A 3.5-inch drive rides in a server tray between two side members; this is the right one. Take x from the drive's centreline, y rearward from a point 3 mm ahead of the drive, z from the bay floor. The drive is 101.6 mm wide, 147 long and 26.1 high in a 27.2 mm opening, and the bay wall is at x = 52.5. Its 6-32 side holes lie at y = 19.9 and 121.5, 6.35 mm above its base; 3/16-inch countersunk trim-head screws, their 90° heads 5.1 mm across, may enter by 3.5 mm. In front, a steel channel with inner faces at z = 2.05 and 25.15 holds the member. Its web, with its back at y = 0, ends at x = 49.5. Rivets of 1.6 mm join the member to both flanges at (48, -4.3), and to the channel's end tab, inside the member's wall, at y = -4.3, z = 11.4 and 15.8. A handle's hinge pin at (45.2, -8.3), 2.5 mm thick but 2 mm at the lower flange, pushes rearward with 150 N near each flange. Two claws on the handle, 2.4 mm thick and centred 6.8 mm above and below z = 13.6, swing out through the wall plane ahead of y = -2. We need 200,000 a year.

Only 1.1 mm is free in height and 1.7 mm at the side, so the rail is 0.8 mm galvanised steel from a progressive die. Three ledges turn in under the drive.

Two dimples, 0.5 mm high, seat the screws. They hold the drive's edge off most of the ledge's bend and sink the heads within the wall. Two smaller bumps of the same height steady the middle.

At the front, two feet fold in to lie inside the channel's flanges, and the hinge pin passes through them, so its push enters the rail directly. Slots 3.1 mm high let the claws through. Behind them the force crosses two necks, rounded to keep 4 mm of width. With 150 N acting 2.9 mm off a neck's middle, bending is 435 / (0.8 x 4² / 6) = 204 MPa. That is close enough to soft steel's yield to need a proof test.

The part in FreeCAD (millimetres):

```python
"""Right rail."""

import math

import FreeCAD as App
import Part
from FreeCAD import Vector

MID = 13.6  # middle of the front above the rails' undersides
CHANNEL_H, CHANNEL_D = 12.35, 11  # the front's channel: half its height, depth
SHEET, BEND_R, CORNER = 0.8, 0.8, 0.5
PLAY = 0.2
DRIVE_ROOM, SEAT_H, SEAT_D, DRIVE_HOLE, DRIVE_SINK = 102, 0.5, 5.4, 3.7, 4.6
INSIDE = DRIVE_ROOM / 2 + SEAT_H  # half the width between the rails
RAIL_END, RAIL_TAIL, RAIL_FOOT, LEDGE_W = 150, 147, 2.2, 3.9
DRIVE_HOLES = [(RAIL_END - 28.5 - pitch, SHEET + 6.35) for pitch in (0, 101.6)]
BUMPS, BUMP_D = [(82, 7.6), (98, 7.6)], 2.5  # as high as the dimples: they steady the rail's middle on the drive
RIGHT_TOP, RIGHT_LEDGES = 20, [(5, 58), (64, 131), (137, 148)]
FOOT_H = CHANNEL_H - SHEET
FOOT_BACK = -1.7
RIGHT_FOOT_X = 41.5
NECK_X, NECK_END = 49.7, 2.2  # the right feet run on past the web, narrow
CLAW_SLOT_END, NECK_TOP_R, NECK_LOW_R, NECK_LOW_Z = -1.4, 3.5, 2, 5.7  # the necks behind the claws' slots carry the hinge pin's force
FOLD_H = FOOT_H - SHEET - BEND_R
RIGHT_RIVET = (48, -4.3)
TAB_RIVETS = [(-4.3, MID - 2.2), (-4.3, MID + 2.2)]
RIVET_HOLE = 1.8
RIVET_SINK = 2.8
PIVOT_X = 45.2
PIVOT_Y = -8.3
PIN_D = 2.5
PIN_TAIL = 2
PIN_PLAY = 0.1
PIN_HOLES = [(1, PIN_D + PIN_PLAY), (-1, PIN_TAIL + PIN_PLAY)]  # above and below; the pin's shoulder stands on the lower foot
CLAW_Z = 5.6
CLAW_T = 2.4
CLAW_PLAY = 0.35
X, Y, Z = Vector(1, 0, 0), Vector(0, 1, 0), Vector(0, 0, 1)


def outline(corners, u, v):
    """A polygon face along u and v; a third number rounds that corner."""
    points = [u * corner[0] + v * corner[1] for corner in corners]
    bends = []
    for i, (point, corner) in enumerate(zip(points, corners)):
        if len(corner) == 2:
            bends.append([point])
            continue
        radius = corner[2]
        back = (points[i - 1] - point).normalize()
        ahead = (points[(i + 1) % len(points)] - point).normalize()
        half = back.getAngle(ahead) / 2
        reach = radius / math.tan(half)
        middle = point + (back + ahead).normalize() * (radius / math.sin(half) - radius)
        bends.append([point + back * reach, middle, point + ahead * reach])
    edges = []
    for i, bend in enumerate(bends):
        edges.append(Part.LineSegment(bends[i - 1][-1], bend[0]).toShape())
        if len(bend) == 3:
            edges.append(Part.Arc(*bend).toShape())
    return Part.Face(Part.Wire(edges))


def sunk_holes(body, x, places, hole, sink, depth=2 * SHEET):
    for y, z in places:
        top = Vector(x, y, z)
        body = body.cut(Part.makeCylinder(hole / 2, depth, top, -X))
        body = body.cut(Part.makeCone(sink / 2, 0, sink / 2, top, -X))
    return body


def ledges(spans):
    return [corner for a, b in spans for corner in [(a, RAIL_FOOT, CORNER), (a, 0), (b, 0), (b, RAIL_FOOT, CORNER)]]


def claw_slot(side):
    z0, z1 = (MID + side * (CLAW_Z + CLAW_T / 2) + way * (CLAW_T / 2 + CLAW_PLAY) for way in (-1, 1))
    return [(-CHANNEL_D, z1, CORNER), (CLAW_SLOT_END, z1, 1), (CLAW_SLOT_END, z0, 1), (-CHANNEL_D, z0, CORNER)]


RIGHT_SIDE = [(NECK_END, NECK_LOW_Z, NECK_LOW_R), (RIGHT_LEDGES[0][0], NECK_LOW_Z, CORNER), *ledges(RIGHT_LEDGES)[1:], (RAIL_TAIL, 8, 3), (RAIL_END, 16, 3),
              (RAIL_END, RIGHT_TOP, 1), (NECK_END, RIGHT_TOP, NECK_TOP_R)]
CLAW_SLOTS = [*claw_slot(1), *claw_slot(-1)]
RIGHT_FOOT = [(RIGHT_FOOT_X, -CHANNEL_D, CORNER), (RIGHT_FOOT_X, FOOT_BACK, CORNER), (NECK_X, FOOT_BACK, CORNER), (NECK_X, NECK_END, CORNER)]


def foot(side):
    """The upper or lower foot of the rail."""
    edge = MID + side * (FOLD_H - PLAY)
    outer, inner = MID + side * FOOT_H, MID + side * (FOOT_H - SHEET)
    section = outline([
        (INSIDE, edge),
        (INSIDE + SHEET, edge),
        (INSIDE + SHEET, outer, BEND_R + SHEET),
        (0, outer),
        (0, inner),
        (INSIDE, inner, BEND_R),
    ], X, Z)
    plan = outline([(2 * INSIDE, NECK_END), *reversed(RIGHT_FOOT), (2 * INSIDE, -CHANNEL_D)], X, Y)
    folded = section.translated(Y * -CHANNEL_D).extrude(Y * (2 * CHANNEL_D))
    rivet = Part.makeCylinder(RIVET_HOLE / 2, 2 * MID, Vector(*RIGHT_RIVET, 0))
    return folded.common(plan.extrude(Z * (2 * MID))).cut(rivet)


def emboss(body, places, d):
    def cone(x, y, z):
        return Part.makeCone(d / 2 + SEAT_H, d / 2, SEAT_H, Vector(x, y, z), -X)

    for place in places:
        body = body.fuse(cone(INSIDE, *place)).cut(cone(INSIDE + SHEET, *place))
    return body


def rail_wall():
    """The rail without its feet."""
    low, high = MID - FOLD_H, MID + FOLD_H
    section = outline([
        (INSIDE + SHEET - LEDGE_W, 0),
        (INSIDE + SHEET, 0, BEND_R + SHEET),
        (INSIDE + SHEET, 2 * MID),
        (INSIDE, 2 * MID),
        (INSIDE, SHEET, BEND_R),
        (INSIDE + SHEET - LEDGE_W, SHEET),
    ], X, Z)
    side_view = outline([
        (-CHANNEL_D, low),
        (NECK_END, low),
        *RIGHT_SIDE,
        (NECK_END, high),
        (-CHANNEL_D, high),
        *CLAW_SLOTS,
    ], Y, Z)
    folded = section.translated(Y * -RAIL_END).extrude(Y * (2 * RAIL_END))
    wall = folded.common(side_view.extrude(X * (2 * INSIDE)))
    wall = emboss(wall, DRIVE_HOLES, SEAT_D)
    return sunk_holes(wall, INSIDE + SHEET - SEAT_H, DRIVE_HOLES, DRIVE_HOLE, DRIVE_SINK)


rail = rail_wall().fuse(foot(1)).fuse(foot(-1)).removeSplitter()
rail = emboss(rail, BUMPS, BUMP_D)
rail = sunk_holes(rail, INSIDE + SHEET, TAB_RIVETS, RIVET_HOLE, RIVET_SINK)
for side, d in PIN_HOLES:
    bottom = Vector(PIVOT_X, PIVOT_Y, MID + side * FOOT_H - 2 * SHEET)
    rail = rail.cut(Part.makeCylinder(d / 2, 4 * SHEET, bottom))

result = rail.removeSplitter()
Part.show(result)
```
